- Compound gear that drives the output wheel of a micro servo. It turns freely on a fixed steel pin of 1.2 mm.
- Heights are from this gear's underside. Both neighbours turn on one axis, 6.0 mm from the pin.
- Driven by a pinion of 8 teeth, module 0.3, 3.18 mm over its tips, from −0.4 to 2.7 mm.
- Drives a wheel of 19 teeth, module 0.45, 9.4 mm over its tips, from 2.8 to 6.9 mm.
- Pressure angle 20 degrees throughout.
- Below, at −0.1 mm, lies the end of another gear, 2.9 mm across. Above, the pin's seat begins at 7.0 mm. The case wall is about 5.2 mm from the pin up to 4.4 mm; above that a boss closes in to about 2.4 mm from the pin, open only toward the output wheel.
- At stall the output teeth carry 41 N. Speed is up to about 290 rpm, greased.
- 3,000 a year; the tooling also serves servos sold separately.

Tooth counts follow from the 6 mm centres. At module 0.3 they give 40 teeth in all, so the wheel has 32. At module 0.45, seven teeth against 19 need 5.85 mm. The spare 0.15 mm goes into the pinion: its roots lie further out, which leaves 0.58 mm of wall over the bore.

The pinion is the critical section, with 41 N on 4.1 mm of tooth width. I estimate a root stress of 67 MPa at stall, still to be tested, so the gear is moulded in PA6 with 30% glass. Wheel and pinion are one piece, with no joint to slip.

The wheel is 2.4 mm wide and 9.9 mm across, which clears the case by about 0.2 mm. The whole gear is 6.9 mm high, with 0.1 mm of float at each end. The bore has 0.05 mm of play on the pin.

The gate sits in a dimple 0.2 mm deep, 2.9 mm from the axis. That keeps its stub off the face that runs on the gear below.

The part in FreeCAD (millimetres):

```python
"""Third gear."""

import math
import FreeCAD as App
import Part
from FreeCAD import Vector

SEAT_LEAD_IN = 0.1
STAGES = [(0.3, 7, 30), (0.25, 9, 39), (0.3, 8, 32), (0.45, 7, 19)]
CENTRES = [5.55, 6, 6, 6]  # the last pair stands 0.15 wider than its pitch circles, which thickens its roots
PRESSURE_ANGLE = 20
TEETH = [(1.4, 1.93, 0.55), (1.35, 1.85, 0.5), (1.3, 1.85, 0.55), (1.25, 1.75, 0.95)]
TIP_GAP, PINION_ROOT, WHEEL_ROOT, BACKLASH = 0.2, 0.4, 0.5, 0.1  # in modules
COMPOUND = {1: (-4.3, 0.8, 2.7), 2: (-3.1, 1.2, 4.3), 3: (-1.5, 2.4, 6.9)}
BORE_PLAY = 0.05
SINK_ANGLE = 82
DIMPLE_D = 1.3
DIMPLE_H = 0.2
DIMPLE_X = -2.9
PIN_D = 1.2


def polar(radius, degrees):
    return Vector(radius * math.cos(math.radians(degrees)), radius * math.sin(math.radians(degrees)), 0)


def involute(base, radius):
    """The angle, in radians, by which a flank has turned between its base circle and that radius."""
    angle = math.acos(min(base / radius, 1))
    return math.tan(angle) - angle


def involute_teeth(module, teeth, addendum, dedendum, thickness, root_round, first_tooth):
    """A spur gear's outline. Addendum, dedendum, tooth thickness and the depth of the round root are in modules; below the base circle the flanks run radially."""
    pitch = module * teeth / 2
    base, tip, root = pitch * math.cos(math.radians(PRESSURE_ANGLE)), pitch + addendum * module, pitch - dedendum * module
    half = lambda radius: math.degrees(thickness / teeth + involute(base, pitch) - involute(base, radius))
    foot = root + root_round * module
    start = max(base, foot)
    radii = [start + (tip - start) * (k / 4) ** 1.5 for k in range(5)]
    edges = []
    for tooth in range(teeth):
        middle = first_tooth + 360 * tooth / teeth
        rising = Part.BSplineCurve()
        rising.interpolate([polar(radius, middle - half(radius)) for radius in radii])
        falling = Part.BSplineCurve()
        falling.interpolate([polar(radius, middle + half(radius)) for radius in reversed(radii)])
        if foot < base:
            edges.append(Part.LineSegment(polar(foot, middle - half(base)), polar(base, middle - half(base))).toShape())
        edges.append(rising.toShape())
        edges.append(Part.Arc(polar(tip, middle - half(tip)), polar(tip, middle), polar(tip, middle + half(tip))).toShape())
        edges.append(falling.toShape())
        if foot < base:
            edges.append(Part.LineSegment(polar(base, middle + half(base)), polar(foot, middle + half(base))).toShape())
        edges.append(Part.Arc(polar(foot, middle + half(foot)), polar(root, middle + 180 / teeth), polar(foot, middle + 360 / teeth - half(foot))).toShape())
    return Part.Face(Part.Wire(edges))


def pitch_gap(stage):
    """How far the pitch circles of that stage stand apart, in modules."""
    module, pinion, wheel = STAGES[stage]
    return CENTRES[stage] / module - (pinion + wheel) / 2


def pinion_teeth(stage, toward):
    """The pinion of that stage, with a tooth toward its wheel."""
    (module, teeth, _), (addendum, thickness, wheel_addendum) = STAGES[stage], TEETH[stage]
    return involute_teeth(module, teeth, addendum, wheel_addendum + TIP_GAP - pitch_gap(stage), thickness, PINION_ROOT, toward)


def wheel_teeth(stage, toward):
    """The wheel of that stage, with a gap toward its pinion. Its teeth fill the pinion's gaps but for the backlash."""
    (module, pinion, teeth), (pinion_addendum, pinion_thickness, addendum) = STAGES[stage], TEETH[stage]
    pitches = (pinion + teeth) / 2
    bases = pitches * math.cos(math.radians(PRESSURE_ANGLE))
    gain = 2 * pitches * (involute(bases, pitches + pitch_gap(stage)) - involute(bases, pitches))
    return involute_teeth(module, teeth, addendum, pinion_addendum + TIP_GAP - pitch_gap(stage), math.pi + gain - pinion_thickness - BACKLASH, WHEEL_ROOT, toward + 180 / teeth)


number = 3
wheel_toward = 180
pinion_toward = 180
shaft = PIN_D

_, face, height = COMPOUND[number]
wheel = wheel_teeth(number - 1, wheel_toward).extrude(Vector(0, 0, face))
pinion = pinion_teeth(number, pinion_toward).extrude(Vector(0, 0, height - face)).translated(Vector(0, 0, face))
gear = wheel.fuse(pinion).removeSplitter()

bore_radius = (shaft + BORE_PLAY) / 2
sink_radius = bore_radius + SEAT_LEAD_IN
gear = gear.cut(Part.makeCylinder(bore_radius, height))
gear = gear.cut(Part.makeCone(sink_radius, 0, sink_radius / math.tan(math.radians(SINK_ANGLE / 2))))
gear = gear.cut(Part.makeCylinder(DIMPLE_D / 2, DIMPLE_H, Vector(DIMPLE_X, 0, 0)))

result = gear
Part.show(result)
```
